- Holds both ball bearings of a hollow motor rotor, up to 3,200 rpm, on the axis of the ring gear that reaches into the rotor.
- Datum: the ring gear's flange face. Distances run to the rear.
- Ring gear: pilot 40.38 mm across, from 0 to 5.8; six M2 screws on a 47.2 mm circle go through into the housing.
- A planet carrier, 32 mm across, turns inside and reaches 6.8.
- Bearings: 20 × 27 × 4, at 8.5 to 12.5 and 13.6 to 17.6. The front one goes in from the gear side.
- A wave washer, 26.6 × 23.6 and 0.5 high when loaded, pushes the rear outer ring backwards with 15 N.
- Rotor around it: magnet ring with a 43 mm bore from 2.7 to 12.7; hub rim with a 41.2 mm bore from 9.2, closed at 17.9.
- The winding leaves 54.6 mm free around the flange.
- Annual need: 1,500.

One piece carries both bearings and the gear's pilot, so the three can be bored in one holding and share an axis. Two separate end plates would add their own pilots' play.

It is a stepped cup, turned from 7075 tube. The wide end slips over the ring gear with a 40.4 mm H6 bore. Between that gear and the magnets there is little room: the cup is 42 mm outside, with a 0.8 mm wall and 0.5 mm of air to the magnets. A 1.2 mm floor clears the planet carrier by 0.6 mm and leads into the narrow end, 30.4 mm across, with 1.7 mm around the bearings.

A lip 0.6 mm thick separates the two seats. The front bearing stops on one side of it, and the wave washer pushes from the other. The 1.7 mm flange has countersunk holes, so no screw head stands toward the magnets.

CAD program (OpenSCAD, mm):

```openscad
/*
Bearing holder. A cup over the first ring gear, with both rotor bearings in one bore; the wave washer loads them back to back.

The datum, the ring gear's flange face, lies at z = 28, and z runs to the front: a distance to the rear is 28 - z.
*/

$fn = 96;

eps = 0.01;
EDGE = 0.2;
LEAD_IN = 0.3;
CLEARANCE = 2.2;  // M2
SINK = 3.8;  // countersink: M2 for small heads
RING1_SCREWS = [47.2, 6, 30];  // M2
WEB_Z = [29.5, 32.5];
ROTOR_BEARING = [20, 27, 4];  // 6704
WAVE_WASHER = [23.6, 26.6, 0.5];
REAR_BEARING_Z = 10.4;
FRONT_BEARING_Z = 15.5;
BEARING_BOSS_D = 30.4;
BEARING_BOSS_Z = 10.6;
CUP_D = 42;
CUP_FLOOR_Z = [19.4, 20.6];
CUP_FLANGE_T = 1.7;
RING1_D = 40.4;
RING1_FLANGE_D = 51.6;
RING1_FLANGE_T = 1.5;

REAR_BEARING_END_Z = REAR_BEARING_Z + ROTOR_BEARING[2];
LIP_Z = REAR_BEARING_END_Z + WAVE_WASHER[2];
RING1_FLANGE_Z = WEB_Z[0] - RING1_FLANGE_T;
CUP_FLANGE_Z = RING1_FLANGE_Z - CUP_FLANGE_T;

// [radius, z] or [radius, z, chamfer]
CUP_SECTION = [
    [WAVE_WASHER[0] / 2, LIP_Z],
    [ROTOR_BEARING[1] / 2, LIP_Z],
    [ROTOR_BEARING[1] / 2, BEARING_BOSS_Z, LEAD_IN],
    [BEARING_BOSS_D / 2, BEARING_BOSS_Z, EDGE],
    [BEARING_BOSS_D / 2, CUP_FLOOR_Z[0]],
    [CUP_D / 2, CUP_FLOOR_Z[0], LEAD_IN],
    [CUP_D / 2, CUP_FLANGE_Z],
    [RING1_FLANGE_D / 2, CUP_FLANGE_Z, EDGE],
    [RING1_FLANGE_D / 2, RING1_FLANGE_Z, EDGE],
    [RING1_D / 2, RING1_FLANGE_Z, LEAD_IN],
    [RING1_D / 2, CUP_FLOOR_Z[1]],
    [ROTOR_BEARING[1] / 2, CUP_FLOOR_Z[1], LEAD_IN],
    [ROTOR_BEARING[1] / 2, FRONT_BEARING_Z],
    [WAVE_WASHER[0] / 2, FRONT_BEARING_Z],
];

function xy(p) = [p[0], p[1]];
function toward(a, b, distance) = a + distance * (b - a) / norm(b - a);

// The corners of a closed section, with its chamfers cut.
function corners(section) = let (n = len(section)) [
    for (i = [0 : n - 1])
        let (
            here = xy(section[i]),
            before = xy(section[(i + n - 1) % n]),
            after = xy(section[(i + 1) % n]),
            chamfer = section[i][2]
        )
        each len(section[i]) == 2
            ? [here]
            : [toward(here, before, chamfer), toward(here, after, chamfer)]
];

module turned(section) {
    rotate_extrude()
        polygon(corners(section));
}

// The places round a hole circle on the rear face at z; they look toward -z.
module places(circle, z) {
    for (k = [0 : circle[1] - 1])
        rotate([0, 0, circle[2] + k * 360 / circle[1]])
            translate([circle[0] / 2, 0, z])
                rotate([180, 0, 0])
                    children();
}

// What a countersunk hole takes away under its face.
module sunk_hole(d, depth, sink) {
    turned([
        [0, eps],
        [sink / 2, eps],
        [sink / 2, 0],
        [d / 2, -(sink - d) / 2],
        [d / 2, -depth - eps],
        [0, -depth - eps],
    ]);
}

module holder() {
    difference() {
        turned(CUP_SECTION);
        places(RING1_SCREWS, CUP_FLANGE_Z)
            sunk_hole(CLEARANCE, CUP_FLANGE_T, SINK);
    }
}

holder();
```
